Each wheel of a wooden toy needs its own fixed axle, with no metal. Four a toy, 1,600 a year.

Distances run outward from the supporting plate's outer face. A ring 9 mm thick with a 20 mm hole is glued there. Behind it the plate has a 20 mm socket, 9 mm deep, then a 12 mm hole through its last 3 mm. The wheel turns on a maple bush with a 22 mm bore, from 10 to 30 mm out. Beyond it the wheel has a blind space, 30 mm across, ending 34.5 mm out. The bush is slid onto the axle first and then glued into the wheel.

The wheel must stay on under 90 N and must not bind when the wood swells. A door sill puts 2,700 N across the axle, 16 mm out. It runs indoors, with no upkeep.

This is a headed peg, turned in beech. The 28 mm head is too big for the bush, so once the bush is glued in, the wheel can't slide off. The head is 4 mm thick in a 4.5 mm space, which gives 0.5 mm of end play.

The journal is 21.5 mm across, for 0.5 mm of running clearance, and is oiled. Its shoulder stops against the ring.

The tenon is 19.9 mm across and 17.5 mm long, 0.5 mm short of the socket's floor, so the shoulder seats first. An 11.9 mm end goes on through the plate and stands 3 mm proud. Both are left bare for glue, with a small chamfer.

From the sill load to the shoulder is 7 mm: 2,700 × 7 = 19 N·m, or 24 MPa in the tenon. The step test still has to confirm it.

Diameters only grow toward the head, so it is turned in one chucking.

CAD program (FreeCAD, mm):

```python
"""Stub axle. Z runs outward from its shoulder, which sits on the ring (the boss), 9 mm out from the plate's outer face."""

import FreeCAD as App
import Part
from FreeCAD import Vector

PLY = 9  # frames and axle bosses
PLATE_T = 12  # chassis plates
SOCKET_DEPTH = 9
AXLE_END_D, AXLE_PROUD = 12, 3  # the wooden axle comes through the plate
AXLE_SOCKET_D = 20
BOSS_CLEAR = 1
AXLE_HEAD_D, AXLE_HEAD_T = 28, 4
BUSH_BORE = 22
BUSH_L = 20
RUNNING_PLAY, END_PLAY = 0.5, 0.5  # room for the wood to swell
GLUE_PLAY, END_ROOM, LEAD_IN = 0.1, 0.5, 0.5  # round a tenon, under its end and on its edge
JOURNAL_D = BUSH_BORE - RUNNING_PLAY
JOURNAL_L = BOSS_CLEAR + BUSH_L + END_PLAY / 2
AXLE_TENON_L = PLY + SOCKET_DEPTH - END_ROOM
AXLE_END_AT = PLY + PLATE_T + AXLE_PROUD

# A headed peg, glued through boss and plate up to its shoulder
journal = Part.makeCylinder(JOURNAL_D / 2, JOURNAL_L)
head = Part.makeCylinder(AXLE_HEAD_D / 2, AXLE_HEAD_T, Vector(0, 0, JOURNAL_L))
axle = journal.fuse(head)
for d, length in ((AXLE_SOCKET_D, AXLE_TENON_L), (AXLE_END_D, AXLE_END_AT)):
    tenon = Part.makeCylinder((d - GLUE_PLAY) / 2, length, Vector(0, 0, -length))
    end_edges = [e for e in tenon.Edges if e.BoundBox.ZMax < -length / 2]
    axle = axle.fuse(tenon.makeChamfer(LEAD_IN, end_edges))

result = axle.removeSplitter()
Part.show(result)
```
